A drone's landing legs bolt under its 2 mm hub floor. This piece lies between floor and leg sockets and strengthens the floor there. Coordinates are in mm from the hub's centre, x toward the legs.

- Two leg sockets, each with four M3 screws: x 98.5 and 118.5, y ±46 and ±68.
- A hard landing brings 245 N upward and 58 N m from each socket.
- Above the floor an aluminium rib, 30 × 6 mm and 40 mm high, stands over each socket's two screws at y ±68. These screws come down through it from the hub's upper plate, which is also 2 mm thick.
- Other M3 screws pass through at (158, 0), (120, ±28) and (152.6, ±49.7).
- Screw heads of 5.7 mm at (143, ±72.8) bear on the floor itself and stay uncovered.
- A grommet with a 13 mm flange sits at (104, 0) on one side of the aircraft; the same piece serves both sides.
- Room: the battery box ends at x 77, antenna holders begin at y ±80.
- Two per aircraft, 200 a year; no conductive dust in the shop.

The landing moment bends the floor around the sockets. Bending alone could not carry it: with half of the two sockets' 116 N m on each side of them, two 2 mm sheets 150 mm wide would see 58,000 / (2 × 150 × 2² / 6) = 290 N/mm², and phenolic laminate breaks at about 100 to 150. The ribs take most of the moment, as a push in one hub plate and a pull in the other; this piece does not replace them. For the rest, a second 2 mm sheet doubles the bending strength there even without glue. It is routed from phenolic laminate, which makes no conductive dust.

One piece spans both sockets and reaches out to the screws at x 158, so the load spreads to the hub's spacers and brackets. It runs from x 86, clear of the box, to x 162, and to y ±75, short of the antenna holders. The outer corners slope from (125, 75) to (157, 56), which leaves the screw heads at (143, ±72.8) free.

All screw holes are 3.4 mm. The hole at (104, 0) is 14 mm, so the grommet's flange seats on the floor with 0.5 mm all round. The outline is symmetric about y = 0, so the piece only has to be turned half round for the other side. Five slots of 22 × 3.5 mm lie in a fan at x 141.

The part in FreeCAD (millimetres):

```python
"""Leg doubler."""

import math
import FreeCAD as App
import Part
from FreeCAD import Vector

ARM_ANGLES = [22.5 + 45 * k for k in range(8)]
FLAT_ANGLES = [45 * k for k in range(8)]
ARM_Z = 672
HINGE_R = 194
PLATE_T = 2
M3_CLEAR = 3.4
BRACKET_LOW = -24
BRACKET_SCREWS = [(x, y) for x in (-34, -4.5) for y in (-12.5, 12.5)]
BOTTOM_Z = ARM_Z + BRACKET_LOW - PLATE_T
STANDOFF_R, INNER_STANDOFF, NOSE_STANDOFF = 158, (120, 28), (86, -82)
STANDOFFS = [(STANDOFF_R * math.cos(math.radians(a)), STANDOFF_R * math.sin(math.radians(a))) for a in FLAT_ANGLES]
STANDOFFS += [(sx * INNER_STANDOFF[0], sy * INNER_STANDOFF[1]) for sx in (1, -1) for sy in (1, -1)]
STANDOFFS += [(sx * NOSE_STANDOFF[0], NOSE_STANDOFF[1]) for sx in (1, -1)]
STRUT_HOLE = (-104, 0)
CABLE_HOLE = 10
SKID_X = 342
SPLAY = 20.5
STRUT_Y = 57
BUMPER_D = 31
SKID_Z = BUMPER_D / 2
SOCKET_SCREWS = [(x, y) for x in (-8.5, 11.5) for y in (-11, 11)]
LEG_L = (BOTTOM_Z - PLATE_T - SKID_Z) / math.cos(math.radians(SPLAY))
SOCKET_X = SKID_X - LEG_L * math.sin(math.radians(SPLAY))


def about_hub(angles, spots):
    """(radius, offset) spots, repeated at each angle."""
    return [(r * math.cos(a) - t * math.sin(a), r * math.sin(a) + t * math.cos(a)) for a in map(math.radians, angles) for r, t in spots]


CORNER_SCREWS = about_hub(ARM_ANGLES, [(HINGE_R + x, y) for x, y in BRACKET_SCREWS])
LEG_SCREWS = [(sx * (SOCKET_X + x), sy * STRUT_Y + y) for sx in (1, -1) for sy in (1, -1) for x, y in SOCKET_SCREWS]


def under_doubler(x, y):
    return abs(x) > 100 and abs(y) < 55


def hole(x, y, radius):
    return Part.makeCylinder(radius, PLATE_T + 2, Vector(x, y, -1))


def slot(x, y, length, width, slant):
    """Round-ended slot cutter, length measured overall."""
    h, r = (length - width) / 2, width / 2
    wire = Part.Wire([
        Part.LineSegment(Vector(-h, -r, 0), Vector(h, -r, 0)).toShape(),
        Part.Arc(Vector(h, -r, 0), Vector(h + r, 0, 0), Vector(h, r, 0)).toShape(),
        Part.LineSegment(Vector(h, r, 0), Vector(-h, r, 0)).toShape(),
        Part.Arc(Vector(-h, r, 0), Vector(-h - r, 0, 0), Vector(-h, -r, 0)).toShape(),
    ])
    cutter = Part.Face(wire).extrude(Vector(0, 0, PLATE_T + 2))
    cutter.Placement = App.Placement(Vector(x, y, -1), App.Rotation(Vector(0, 0, 1), slant))
    return cutter


edge = [(86, 75), (125, 75), (157, 56), (162, 40)]
points = [Vector(x, y, 0) for x, y in edge + [(x, -y) for x, y in reversed(edge)]]
plate = Part.Face(Part.makePolygon(points + points[:1])).extrude(Vector(0, 0, PLATE_T))
plate = plate.makeFillet(4, [e for e in plate.Edges if e.BoundBox.ZLength > PLATE_T / 2])

cutters = [hole(x, y, M3_CLEAR / 2) for x, y in LEG_SCREWS if x > 0]
cutters += [hole(x, y, M3_CLEAR / 2) for x, y in CORNER_SCREWS + STANDOFFS if x > 0 and under_doubler(x, y)]
cutters.append(hole(-STRUT_HOLE[0], 0, CABLE_HOLE / 2 + 2))
for y, slant in ((0, 0), (17, 18), (-17, -18), (35, 18), (-35, -18)):
    cutters.append(slot(141, y, 22, 3.5, slant))

result = plate.cut(cutters)
Part.show(result)
```
